A ball screw's thrust bearing sits in an aluminium housing and must stay clamped against its shoulder, cold or warm. This part does the clamping. Dimensions in mm, measured outward from the bearing's outer face.

- Bearing: outer ring 26 in diameter; only this ring may be pressed.
- Housing: M27 x 1 internal thread from 0.5 to 7.5, where a recess for the motor flange begins. The flange's spigot ends at 7.8.
- A locknut, 18 in diameter and 8 long, turns with the screw inside this part.
- Thrust: 800 N outward, reversing.
- Assembled at 20 °C, used from 10 to 45 °C; the housing grows more than the steel bearing.
- Tightened and released from the outer side, with the locknut in place.
- 1,500 a year.

Clamping must survive the housing's growth, so this ring needs far more preload than 800 N. I tighten it to 35 Nm. By estimate it loses about 100 N per degree, or 2.5 kN from 20 to 45 °C; what is left is to be tested.

Six slots, 4 mm wide and 2.5 mm deep, run straight across the face for a pronged socket. Each carries 35,000 / (6 x 11.5) = 507 N on about 10 mm², roughly 50 MPa, which free-cutting steel bears easily.

The ring is turned from bar and its slots are milled. The 19 mm bore leaves 0.5 mm round the locknut. A plain nose, 25.5 mm in diameter and 2 mm long, passes the end of the thread and presses on the outer ring. At 7.3 mm long, the ring stays 0.2 mm below the recess floor.

The part in CadQuery (millimetres):

```python
"""Bearing ring."""

import cadquery as cq

BEARING_RING_M = 27
BEARING_RING_L = 7.3
RING_NOSE = 2
RING_SLOTS, RING_SLOT_W, RING_SLOT_DEPTH = 6, 4, 2.5  # a pronged socket tightens the ring by them
BEARING_RING = (BEARING_RING_M, BEARING_RING_L, 25.5, 19)


def turned(*outline):
    """A body of revolution about z from (radius, z) corners."""
    return cq.Workplane("XZ").polyline(outline).close().revolve(360, (0, 0, 0), (0, 1, 0))


def ring_outline(m, length, nose):
    """Outside of a threaded ring, from its plain nose at z = 0 to its spanner face."""
    r = m / 2
    return [(nose / 2 - 0.3, 0), (nose / 2, 0.3), (nose / 2, RING_NOSE), (r, RING_NOSE + r - nose / 2), (r, length - 0.6), (r - 0.6, length)]


def threaded_ring(m, length, nose, bore):
    return turned((bore / 2, 0), *ring_outline(m, length, nose), (bore / 2, length))


def slotted_ring(m, length, nose, bore):
    slots = (
        cq.Workplane("XY", origin=(0, 0, length))
        .polarArray(m / 2, 0, 360, RING_SLOTS)
        .rect(m / 2, RING_SLOT_W)
        .extrude(-RING_SLOT_DEPTH)
    )
    return threaded_ring(m, length, nose, bore).cut(slots)


result = slotted_ring(*BEARING_RING)
```
